A track's front wheel hangs in a fork that a grease ram pushes forward. This part is the fork's cross plate.

From its centre, w across and v up:
- behind, the ram (100 mm, M20 thread) pushes at the middle with up to 218 kN;
- also behind, four guide rods of 59.9 mm end at w ±270, v ±95, each drawn up by an M20 bolt from the front;
- two M24 rods screw in at w ±270, v 0;
- in front, two fork cheeks, 20 mm thick and 276 mm high, have inner faces at w ±320;
- behind, two 20 mm ribs, 100 mm deep in the middle, run across at v ±150.

All plates are welded. The rods must stand square to slide. Side walls stand 900 mm apart. Underwater; two a year.

The ram bends the plate between the cheeks: 218 × 0.66 / 4 = 36 kN m. A 35 mm plate alone would see about 550 MPa. With the two ribs it becomes a channel, and the highest stress from this bending, at the ribs' edges, is about 200 MPa in S355. The plate also bends locally between the ribs, and this sets its thickness: 218 kN on a 100 mm circle, midway between ribs 300 mm apart that hold it like hinges, would give about 450 MPa in a 25 mm plate, where S355 of either thickness yields at 345 MPa. At 35 mm it gives about 230 MPa. The extra 10 mm lie in front, where 15 mm remain to the wheel. The fork's designer is asked to suit them with cheeks 10 mm shorter, 455 mm long, and with M20 bolts and M24 rods 10 mm longer, 65 and 930 mm. Such a plate is flame-cut and its holes are drilled. A loaded trial at full recoil must confirm it.

It measures 710 × 320 mm: 15 mm beyond each cheek for the weld, and flush with the ribs above and below.

The blank gets 22 mm holes for the M20 bolts and two holes for M24 threads. After welding, four seats of 60.4 mm are milled 3 mm deep in one set-up. Their floors lie in one plane, which sets the rods square; the half millimetre of play lets the rods find their bushes before the bolts are tightened. Four 8 mm holes hold the plate on the mill.

The model, in build123d:

```python
"""Yoke back. The seats that place the guide rods and set them square are milled after welding.

x runs along w and y along v; z points backward from the middle of the front face."""

from functools import cache
from build123d import *

AXLE_D = 60
AXLE_PLAY = 0.1
YOKE_BACK_T = 35  # at 25 the ram would make it yield between the ribs
RODS_V = 95
RODS_W = 270
GUIDE_PLAY = 0.5
ROD_SEAT = 3
YOKE_BACK = (710, 320)
CLEAR = {4: 4.5, 6: 6.6, 8: 9, 10: 11, 12: 13.5, 16: 17.5, 20: 22, 24: 26}
Z = Vector(0, 0, 1)
ON_FLOOR = (Align.CENTER, Align.CENTER, Align.MIN)
BOTH = (-1, 1)


def holes(diameter, points):
    with Locations(*points):
        Circle(diameter / 2, mode=Mode.SUBTRACT)


def bore(diameter, start, way, depth):
    with Locations(Plane(start, z_dir=way)):
        Cylinder(diameter / 2, depth, align=ON_FLOOR, mode=Mode.SUBTRACT)


@cache
def plain_plate(length, width, thickness, *drilled):
    with BuildPart() as plate:
        with BuildSketch():
            Rectangle(length, width)
            for diameter, *points in drilled:
                holes(diameter, points)
        extrude(amount=thickness)
    return plate.part


GUIDE_BORE = AXLE_D - AXLE_PLAY + GUIDE_PLAY
RODS = [(e * RODS_W, f * RODS_V) for e in BOTH for f in BOTH]
TIE_RODS = [(e * RODS_W, 0) for e in BOTH]
YOKE_CLAMPS = [(e * 170, f * 60) for e in BOTH for f in BOTH]  # for the screws that hold it on the mill


def yoke_blank():
    return plain_plate(*YOKE_BACK, YOKE_BACK_T, (CLEAR[20], *RODS, (0, 0)), (24, *TIE_RODS), (8, *YOKE_CLAMPS))


with BuildPart() as back:
    add(yoke_blank())
    for x, y in RODS:
        bore(GUIDE_BORE, (x, y, YOKE_BACK_T), -Z, ROD_SEAT)

result = back.part
```
